The boom of a patient hoist turns on a steel pin between the two cheeks of its mast. Two of these bearings sit in the boom's hub, one from each end.

- Pin: 15.92 mm in diameter.
- Hub: bore 19 mm, length 47 mm, outside diameter 24.9 mm.
- Cheeks: 54 mm apart inside. The boom must not rub on them, and should have about 1 mm of side play in all.
- Motion: 40 degrees, at 1 degree a second, a few times an hour.
- Load: 2.9 kN on the pair, plus 300 N m that tries to roll the boom about its length.
- Yearly need: 120.

Slow swings under high load suit a plain bush, turned from phosphor bronze.

The roll decides the load. The two bushes' centres lie 34 mm apart, so 300 N m puts 300 / 0.034 = 8.8 kN on each. With half of the 2.9 kN it is about 10.3 kN. Over 16 x 19 mm that is 34 MPa, which bronze bears at this speed.

The body is 19.04 mm in diameter and 16 mm long, a light press fit in the hub. The bore is 16 mm and closes a little when pressed in, so part of the pin's 0.08 mm play remains. A flange of 25 x 3 mm covers the hub's end and runs against the cheek: 47 + 2 x 3 = 53 mm, which leaves 1 mm of side play. Chamfers lead bush and pin in.

CAD program (CadQuery, mm):

```python
"""Boom bush."""

import cadquery as cq

FIT = 0.04                                           # grip of a press fit
BUSH_D, BUSH_L, BUSH_FLANGE, PIN_D = 19, 16, 3, 16

result = (
    cq.Workplane("XY")
    .circle(25 / 2)
    .extrude(BUSH_FLANGE)
    .faces("<Z")
    .edges()
    .chamfer(0.3)
    .faces(">Z")
    .workplane()
    .circle((BUSH_D + FIT) / 2)
    .extrude(BUSH_L)
    .faces(">Z")
    .edges()
    .chamfer(0.4)
    .faces(">Z")
    .workplane()
    .hole(PIN_D)
    .edges("%CIRCLE")
    .edges(cq.selectors.RadiusNthSelector(0))
    .chamfer(0.4)
)
```
